In a ball launcher, one 40 mm ball waits above the empty firing chamber, then drops into it and is shot out. This part sits on the chamber and guides the waiting ball. Origin on the table at the housing's axis, z up, shots toward -y.

- Chamber top: z 91, side walls 45 mm apart inside, screw bosses at (±27, -24) for 2.6 mm screws. Two tabs 7 mm long and 2 mm high stand on the walls at y -42.
- Waiting ball: centre (0, -23.75, 100.5), resting on a finger below and behind it, which also pushes it forward. Balls arrive from a 43 mm tube ending at z 129.5 over (0, -22).
- Shot: from (0, -22, 64), rising at up to 28°.
- A second finger sweeps in from the front between z 111 and 120, back to y -23, reaching x -6 from the right. It holds back the next ball until the shot is over.
- The fingers' flat arm swings at x 28.6. It leans inward with up to 0.75 N and needs something to slide on.
- A gear case stands behind y 4.
- The housing's round wall encloses all this, with an inner radius of 64.2 mm at z 93.

Three jobs meet here: guide the ball, clear the shot and steady the arm. One ABS moulding does them all, a 2 mm frame with a collar on it, made without slides.

The collar's bore is 43.2 mm at its narrowest, so a 40 mm ball drops freely. Its front is cut away up to z 102. At 28° the top of the fired ball is at about z 99 where it passes under the collar's front, 2.5 mm clear. The lip left above the cut holds the waiting ball against the finger's push.

Above z 110 the collar is open to the front and right for the upper finger.

On the right the frame runs out to a straight edge at x 28.4, 0.2 mm from the arm. The arm slides along it and stays upright, which keeps the fingers off the walls. The edge's rear corner is rounded by 1.5 mm.

Notches over the chamber's tabs and two screws locate the frame.

The part in OpenSCAD (millimetres):

```openscad
// Chamber cover. A frame on the chamber, with the collar in which the next ball waits.

$fn = 180;

DRAFT = 1;
FINE_DRAFT = 0.6;
CLEAR_D = 2.9;
HEAD_ROOM_D = 5.4;
LID_Z = 137;
LID_R = 60;
TAPER = 8;
SHELL_WALL = 2;
COLUMN_Y = 21.5;
PATH_R = 43.5;
DROP_Y = COLUMN_Y - PATH_R;
CHAMBER_R = 22;
CHAMBER_WALL = 1.6;
CHAMBER_AXIS_Z = 62.5;
CHAMBER_TOP = 91;
TAB_Y = -42;
TAB_L = 7;
COVER_T = 2;
COVER_W = 3.8;
COLLAR_R = 21.6;
COLLAR_TOP = 124;
COLLAR_NOTCH = [-36, 102];
LIP_END = [-6.5, 106];
LIP_TOP = 110;
COVER_SCREWS = [[-27, -24], [27, -24]];
GUIDE_ROUND = 1.5;  // at the end of the cover's edge that guides the gate
END_PLAY = 0.2;
CASE_OUTLINE = [[-38, 22.9], [36, 22.9], [50.4, 39], [50.4, 62], [40, 76], [40, 108], [33, 116], [20, 116], [4, 95], [4, 68], [-3, 50], [-12, 40], [-38, 38]];
GATE_PIVOT = [-13, 30];
GATE_X = 28.6;
GATE_SWING = 13.5;
FINGER_END = -6;
FINGER_ROOM = 1.2;
UPPER_AT = [-45, 113.5];
UPPER_T = 2.4;
eps = 0.01;

function polar(radius, degrees, start = [0, 0]) = start + radius * [cos(degrees), sin(degrees)];

function bearing(a, b) = atan2(b[1] - a[1], b[0] - a[0]);

// Where a point of the gate lies when it is so far open.
function swung(point, degrees) =
    polar(norm(point - GATE_PIVOT), bearing(GATE_PIVOT, point) - degrees, GATE_PIVOT);

// Radius of the housing's cone.
function skin(z) = LID_R + (LID_Z - z) * tan(TAPER);

CASE_FRONT = min([for (p = CASE_OUTLINE) if (p[1] > CHAMBER_TOP) p[0]]);

// The inner face of the side walls at their top.
chamber_wall_x = CHAMBER_R + (CHAMBER_TOP - CHAMBER_AXIS_Z) * tan(DRAFT);

inner = chamber_wall_x - 0.1;
top = CHAMBER_TOP + COVER_T;
rear = CASE_FRONT - 0.8;

// A round boss or core pin along z, narrowing from its root to its tip.
module peg(at, root, tip, tip_d, draft = FINE_DRAFT) {
    high = abs(tip - root);
    root_r = tip_d / 2 + high * tan(draft);
    translate([at[0], at[1], min(root, tip)])
        cylinder(h = high, r1 = tip > root ? root_r : tip_d / 2, r2 = tip > root ? tip_d / 2 : root_r);
}

// A block at its full size at the root, narrowing toward its tip.
module block(xs, ys, root, tip, draft = FINE_DRAFT) {
    size = [xs[1] - xs[0], ys[1] - ys[0]];
    high = abs(tip - root);
    inset = 2 * high * tan(draft);
    translate([(xs[0] + xs[1]) / 2, (ys[0] + ys[1]) / 2, root])
        mirror([0, 0, tip > root ? 0 : 1])
            linear_extrude(height = high, scale = [1 - inset / size[0], 1 - inset / size[1]])
                square(size, center = true);
}

// The outline of a round-ended bar between two points.
module bar(a, b, width) {
    hull()
        for (p = [a, b])
            translate(p) circle(d = width);
}

// A profile in the xz plane, run through along y.
module across(reach = 120) {
    rotate([90, 0, 0])
        linear_extrude(height = 2 * reach, center = true)
            children();
}

module chamber_tabs(play = 0) {
    x = chamber_wall_x - 0.09;
    for (side = [0, 1])
        mirror([side, 0, 0])
            translate([x - 4 * play, TAB_Y - TAB_L / 2 - play, CHAMBER_TOP - eps])
                cube([1.4 + 5 * play, TAB_L + 2 * play, COVER_T + 2 * eps]);
}

module collar_bore() {
    peg([0, DROP_Y], COLLAR_TOP + eps, CHAMBER_TOP - eps, 2 * COLLAR_R);
}

// Leaves a lip before the waiting ball, with a round end on the left.
module collar_notch() {
    back = COLLAR_NOTCH[0];
    level = COLLAR_NOTCH[1];
    end = LIP_END[0];
    high = LIP_END[1];
    r = 2.5;
    lean = atan(0.2 / (high - level));
    centre = [end + r / tan((90 + lean) / 2), level + r];
    steps = 24;
    intersection() {
        across()
            polygon(concat(
                [[-50, top - 1], [50, top - 1], [50, level]],
                [for (i = [0:steps]) polar(r, 270 - i * (90 - lean) / steps, centre)],
                [[end - 0.2, high], [-13.7, high], [-14 + 0.3 / (high - level + 1), level], [-50, level]]
            ));
        block([-40, 40], [-60, back], top - eps, high + 1, 3);
    }
}

module upper_finger_way() {
    block([FINGER_END - 2 * FINGER_ROOM, 40],
          [-60, swung(UPPER_AT, GATE_SWING)[0] + UPPER_T / 2 + 2 * FINGER_ROOM],
          COLLAR_TOP + eps, LIP_TOP, DRAFT);
}

// The gate's spring leans the gate on this edge, which keeps its fingers clear of the walls.
module guide_edge() {
    w = GATE_X - END_PLAY;
    l = rear - DROP_Y;
    translate([0, DROP_Y])
        hull() {
            square([w, l - GUIDE_ROUND]);
            square([w - GUIDE_ROUND, l]);
            translate([w - GUIDE_ROUND, l - GUIDE_ROUND]) circle(GUIDE_ROUND);
        }
}

module frame() {
    intersection() {
        difference() {
            union() {
                guide_edge();
                bar([0, DROP_Y], [0, -80], 2 * (inner + COVER_W));
                for (at = COVER_SCREWS)
                    bar(at, [0, DROP_Y], HEAD_ROOM_D + 1.6);
            }
            translate([-inner, DROP_Y - 2 - 100]) square([2 * inner, 100]);
            // clears the gear case
            translate([-inner, rear]) square([2 * inner, 10]);
        }
        circle(skin(top) - SHELL_WALL - 0.6);
    }
}

module collar() {
    difference() {
        peg([0, DROP_Y], top, COLLAR_TOP, 2 * (COLLAR_R + CHAMBER_WALL + 0.2));
        collar_notch();
    }
}

difference() {
    union() {
        translate([0, 0, CHAMBER_TOP])
            linear_extrude(height = COVER_T)
                frame();
        collar();
    }
    collar_bore();
    upper_finger_way();
    chamber_tabs(0.15);
    for (at = COVER_SCREWS)
        peg(at, CHAMBER_TOP - eps, top + eps, CLEAR_D, 0);
}
```
